We need the running surface for weight plates on the loading horns of a belt squat machine.

The plates have a 50 mm bore, and one horn takes 175 kg of them. The horn is a powder-coated steel bar of 38.1 mm that rises 5° outward. Measure from its tip, inward:
- A plug with a 46 mm head closes the bar at 0.
- At 25 mm, an M4 cap screw is tight on the bar's underside. Its head, 7 mm across and 4 mm high, must key this part against sliding and turning.
- At 400 mm a rubber buffer begins. It has a 48 mm socket, 8 mm deep, to grip this part's inner end.

Plates are pushed on and pulled off all day, often carelessly, at 5 to 40 °C. It must slide on by hand and be replaceable. Yearly need: 2,000.

Steel plates would soon scrape the coat off a bare bar, so a polypropylene tube goes over it. It is cut from extruded tube, since the section never changes.

The outside is 49 mm, which leaves a 50 mm plate 1 mm of play and sits tight in the buffer's 48 mm socket. The bore is 38.8 mm: 0.7 mm over the bar, enough for the coat and for sliding on by hand. The wall is then 5.1 mm, and the 4 mm screw head stays below the surface, clear of passing plates.

The length is 408 mm, of which 8 mm sits in the socket. A 7.5 mm hole through one wall, 25 mm from the outer end, takes the screw, which goes in after the sleeve; its head then keys the sleeve. The outer edge has a 1.5 mm chamfer, down to the plug's 46 mm, so a plate held slightly low rides up onto it.

The part in CadQuery (millimetres):

```python
"""Long sleeve. Its inner end lies on z = 0, its outer end is up, at the horn's tip, and +x is the underside."""

import cadquery as cq

HORN_D = 49
LONG_SLEEVE = 400
SLEEVE_BORE = 38.8  # slides over the coated bar
SLEEVE_SCREW_AT = 25
SLEEVE_HOLE_D = 7.5
SLEEVE_LEAD = 1.5  # leads plates onto the sleeve
SOCKET_L = 8  # the buffer grips the sleeve's end, against spinning and rattling

length = SOCKET_L + LONG_SLEEVE

sleeve = (
    cq.Workplane("XY")
    .circle(HORN_D / 2)
    .circle(SLEEVE_BORE / 2)
    .extrude(length)
    .faces(">Z")
    .edges(cq.selectors.RadiusNthSelector(-1))
    .chamfer(SLEEVE_LEAD)
)

# the screw goes through the wall on the +x side only
screw_hole = (
    cq.Workplane("YZ", origin=(0, 0, length - SLEEVE_SCREW_AT))
    .circle(SLEEVE_HOLE_D / 2)
    .extrude(HORN_D)
)

result = sleeve.cut(screw_hole)
```
